- Job: back up the frame's side sill where a folding stabiliser is screwed on.
- Datum: the stabiliser's pivot, seen from the side; x along the machine, z up.
- The part lies on the inner face of the sill's 6 mm web. The sill's top is at z = 64, the floor plate's top at z = -24.
- Outside the web sits a 15 mm plate with its top edge at z = 56. Six M10 x 35 screws join the stack at x = -51, 0 and 51. In the outer plate the row at z = 40 has plain holes and the row at z = -14 is threaded.
- The stabiliser hides the lower row from outside.
- Two 10 mm ribs meet the inner face at x = -73 and 73.
- Load: 3.3 kN m, pulling the lower row outward.
- Built into a frame that is coated after joining.
- 300 a year.

The lower row does the pulling. Turning about the outer plate's top edge, 70 mm above that row, 3.3 kN m gives 47 kN, or about 16 kN a screw. Thin sill web alone shouldn't carry that, so I use 15 mm S355 plate, laser-cut, drilled and tapped, and welded in.

The two rows are opposites. The upper holes are threaded M10, for screws from outside, and 14 mm of thread engages. The lower holes are plain 11 mm, because those screws can only enter from inside.

The plate is 170 mm long, which leaves 7 mm outside each rib for a weld. It stands on the floor plate and stops 6 mm below the sill's top, again for a weld. A 16 mm screw head in the lower row clears the floor by 2 mm. That leaves no room for a fillet: a 5 mm one would reach 3 mm up behind the head and keep it off its seat. So the weld along the plate's foot must be left out for 25 mm, centred on each lower hole.

CAD program (FreeCAD, mm):

```python
"""Sill doubler. Backs the sill where a stabiliser is screwed on."""

import FreeCAD as App
import Part
from FreeCAD import Vector

HEAVY = 12
SILL_Z = 164
SILL_TOP = 264
FLOOR_TOP = SILL_Z + HEAVY
ARM_Z = 200
UPPER_SCREWS, LOWER_SCREWS = [[(u, v) for u in (-51, 0, 51)] for v in (40, -14)]
SILL_DOUBLER = 15


def holes(d, spots):
    return [Part.makeCylinder(d / 2, SILL_DOUBLER + 2, Vector(x, -SILL_DOUBLER / 2 - 1, z), Vector(0, 1, 0))
            for x, z in spots]


z0, z1 = FLOOR_TOP - ARM_Z, SILL_TOP - ARM_Z - 6
p = Part.makeBox(170, SILL_DOUBLER, z1 - z0, Vector(-85, -SILL_DOUBLER / 2, z0))
p = p.cut(holes(10, UPPER_SCREWS) + holes(11, LOWER_SCREWS))

result = p
Part.show(result)
```
